The control panel closes the back of a ball machine's body, between two side plates 44 mm apart and 154 high. Positions are (up, across) from the middle of its lower edge; across is positive to the left seen from behind.

- Side plates: slots 10.2 long, centred 41, 87 and 132 up.
- Eleven 6 mm rubber keys, pressed by thumb: (128, -4), (128, -13.5), (114, -6), (104.5, -6), (84, 14), (84, -7), (62, 13), (52.5, 13), (58, 2.5), (61, -14), (45, -15).
- Rocker switch at (28, 0): cut-out 13 up x 19.2 across, snaps into sheet up to 2.5 thick.
- M8 power socket at (12.5, 0).
- Key board behind, on five M3 screws: (141, ±15), (73, ±15), (42, 0).
- Lamps on that board, around (109, 8), must show through.
- A printed film covers the outside, so nothing may stand proud under it.
- 2,000 a year, indoors.

The film decides the screws: their heads must be sunk flush. Countersinks craze acrylic, so the panel is smoked clear PET, laser-cut and then countersunk in a jig. The lamps shine through the sheet, so they need no window.

It is 2.5 mm thick, the most the rocker switch snaps into. A 6.7 mm countersink goes 1.75 deep and leaves 0.75 mm of straight hole under the head.

Key holes are 6.5 mm, a quarter of a millimetre clear all round. The closest keys are 9.5 apart, which leaves 3 mm of sheet between holes. The socket's hole is 8.2.

Three 10 mm tabs on each edge stand 2.9 mm out into the side plates. Their corners have a 0.5 mm lead-in, so that all six find their slots. The sides trap the panel, so it has no screws of its own into them.

CAD program (FreeCAD, mm):

```python
"""Rear panel."""

import FreeCAD as App
import Part
from FreeCAD import Vector

PLAY = 0.2  # tabs in slots
TAB = 2.9  # how far a tab stands out
LEAD_IN = 0.5
M3_HOLE = 3.2
SINK_D = 6.7  # ISO 10642 M3
BODY_H = 154
INNER = 22  # half of the ball channel
PANEL_TABS = [(41, 10), (87, 10), (132, 10)]  # (place, width) along the middle line
PANEL_SHEET = 2.5  # the thickest that the rocker switch snaps into
KEYS = [(128, -4), (128, -13.5), (114, -6), (104.5, -6), (84, 14), (84, -7), (62, 13), (52.5, 13), (58, 2.5), (61, -14), (45, -15)]
KEY_HOLE = 6.5
ROCKER_Z = 28
ROCKER_CUT = (13, 19.2)
JACK_Z, JACK_THREAD = 12.5, 8  # 5.5 x 2.1 socket
KEY_BOARD_HOLES = [(141, -15), (141, 15), (73, -15), (73, 15), (42, 0)]


def tabbed(length, tabs, half=INNER):
    """A plate between two others: tabs with a lead-in on both edges."""
    tip = half + TAB
    edge = [(0, half)]
    for place, width in tabs:
        start, end = place - width / 2, place + width / 2
        edge += [
            (start, half),
            (start, tip - LEAD_IN),
            (start + LEAD_IN, tip),
            (end - LEAD_IN, tip),
            (end, tip - LEAD_IN),
            (end, half),
        ]
    edge.append((length, half))
    points = [Vector(x, -y, 0) for x, y in edge] + [Vector(x, y, 0) for x, y in reversed(edge)]
    return Part.Face(Part.makePolygon(points + points[:1]))


def panel_openings():
    openings = [Part.makeCylinder(KEY_HOLE / 2, PANEL_SHEET, Vector(x, y, 0)) for x, y in KEYS]
    width, height = ROCKER_CUT
    openings.append(Part.makeBox(width, height, PANEL_SHEET, Vector(ROCKER_Z - width / 2, -height / 2, 0)))
    openings.append(Part.makeCylinder((JACK_THREAD + PLAY) / 2, PANEL_SHEET, Vector(JACK_Z, 0, 0)))
    return openings


panel = tabbed(BODY_H, PANEL_TABS).extrude(Vector(0, 0, PANEL_SHEET))
panel = panel.cut(panel_openings())

sink_depth = (SINK_D - M3_HOLE) / 2  # 90 degrees
for z, y in KEY_BOARD_HOLES:
    panel = panel.cut(Part.makeCylinder(M3_HOLE / 2, PANEL_SHEET, Vector(z, y, 0)))
    # under the overlay
    panel = panel.cut(Part.makeCone(M3_HOLE / 2, SINK_D / 2, sink_depth, Vector(z, y, PANEL_SHEET - sink_depth)))

result = panel
Part.show(result)
```
